Seal the screw cap of a diesel tank on a portable generator. The cap is opened at every filling, by hand, and must keep fuel in and dust out while the set shakes.

The tank's neck ends in a flat ring, 54 to 60 across. Inside it, at the same height, lies the loose rim of a strainer, 47.4 to 53.6 across, which the seal should hold down. The cap has an M60 x 2 thread with crests 57.8 across. Beyond the thread is a flat ceiling in a plain recess, 60 across and 1.6 deep. A 1.5 mm vent in the middle of the ceiling must stay open.

The cap is drawn with 1.6 mm left between neck and ceiling, but it has no hard stop there: the ring itself ends its travel. Air temperature is 0 to 40 °C. One per set, 3,000 a year, and spares should cost little.

A flat ring is enough, because neck, strainer rim and cap ceiling are all flat. It is cut from 2 mm NBR sheet on a steel-rule die. NBR withstands diesel, and such a die is cheap enough for 3,000 rings a year.

The outside is 59.6, which fits the cap's 60 mm recess. It is wider than the thread's 57.8 crests, so the ring has to be pressed past them and stays in the cap when that is unscrewed.

The bore is 44. From there outward the ring covers the strainer's whole rim and 2.8 mm of the neck's face, so it seals on the neck and stops the strainer from rattling. The vent in the middle stays clear.

At the drawn gap the 2 mm thickness would be squeezed to 1.6, or by a fifth. With a pitch of 2 mm, that is a fifth of a turn after first touch, but a hand doesn't get so far. NBR of 70 Shore A needs at least 1.4 MPa for it, or 1.4 kN on the 990 mm² that bear on strainer rim and neck. With friction of 0.15 in the thread and 0.2 on the wet rubber, that is about 15 N m at the cap.

A firm hand gives about 5 N m. That presses the ring with some 470 N, or 0.47 MPa, and squeezes it by less than a tenth, to between 1.8 and 2 mm. It is enough: the tank is vented, so the ring has only splashing fuel to hold back, at well under 0.01 MPa.

CAD program (FreeCAD, mm):

```python
"""Cap gasket."""

import FreeCAD as App
import Part
from FreeCAD import Vector

CAP_GASKET = (59.6, 44, 2)


def sleeve(outside, bore, length):
    ring = Part.makeCylinder(outside / 2, length)
    return ring.cut(Part.makeCylinder(bore / 2, length))


result = sleeve(*CAP_GASKET)
Part.show(result)
```
